Inside a 100 mm ship's bell hangs the clapper, rung by a hand pull below it. It should strike the thick part of the wall, 5 to 15 mm above the lip.

Heights are measured down from the hole that carries the clapper, on the bell's axis. A split ring, 15 mm across and 1.5 mm thick over both its turns, links that hole to the clapper's top, whose own hole lies 14.5 mm down. The bell's lip is at 52.5 mm. At about 40 mm, where the strike should fall, the inside wall has a radius of about 36 mm and flares outward toward the lip.

An identical split ring links the pull to the lower end. Its hole must be below the lip, where fingers can reach the ring.

The pull may be tugged with 50 N downward or 10 N sideways. The bell is used indoors. Plan for 1,000 clappers a year.

Ball, stem and two eyes in one piece call for a casting: CC754S brass in sand, parted through the axis, then drilled in a jig and tumbled.

The ball is 18 mm across, centred 37.5 mm below the top hole, or 52 mm below the point it swings from. It meets the wall after about 32 degrees, a travel of 29 mm, and touches about 13 mm above the lip.

The tail's hole is 50 mm below the top one. That puts it 12 mm below the lip, so the pull's ring can be opened by hand.

Both eyes are flat and 3 mm thick, with 3 mm holes countersunk on each side, so the drill starts square and the rings turn freely. The stem tapers from 6 mm at the ball to about 3 mm under the top eye. That neck is the weakest section: 50 N on 7.6 mm² is 6.6 MPa.

The part in CadQuery (millimetres):

```python
"""Clapper. The origin is the centre of its top hole, 14.5 mm below the hole that carries it, and z is up."""

import cadquery as cq

DRAFT = 2
EYE_T, EYE_HOLE = 3, 3
EYE_CHAMFER = 0.4
CLAPPER_L, BALL_D, TAIL_L, TAIL_EYE = 37.5, 18, 50, 10
STEM_D, TOP_EYE = 6, 9


def eye_hole():
    """The room that a drill and two countersinks leave in a flat eye, along y."""
    r, half = EYE_HOLE / 2, EYE_T / 2
    side = [(0, half), (r + EYE_CHAMFER, half), (r, half - EYE_CHAMFER)]
    return (
        cq.Workplane("XY")
        .polyline(side + [(x, -y) for x, y in side[::-1]])
        .close()
        .revolve(360, (0, 0, 0), (0, 1, 0))
    )


def clapper_casting():
    """Parted at y = 0."""
    stem = (
        cq.Workplane("XZ")
        .polyline([(0, -3), (EYE_T / 2 - 0.2, -3), (STEM_D / 2 - 0.5, -10), (STEM_D / 2, -CLAPPER_L), (0, -CLAPPER_L)])
        .close()
        .revolve(360, (0, 0, 0), (0, 1, 0))
    )
    ball = cq.Workplane("XY", origin=(0, 0, -CLAPPER_L)).sphere(BALL_D / 2)
    eyes = (
        cq.Workplane("XZ")
        .circle(TOP_EYE / 2)
        .moveTo(0, 4 - TAIL_L)
        .slot2D(2 * 4 + TAIL_EYE, TAIL_EYE, 90)
        .extrude(EYE_T / 2, both=True, taper=3 * DRAFT)
    )
    return stem.union(ball).union(eyes)


result = (
    clapper_casting()
    .cut(eye_hole())
    .cut(eye_hole().translate((0, 0, -TAIL_L)))
)
```
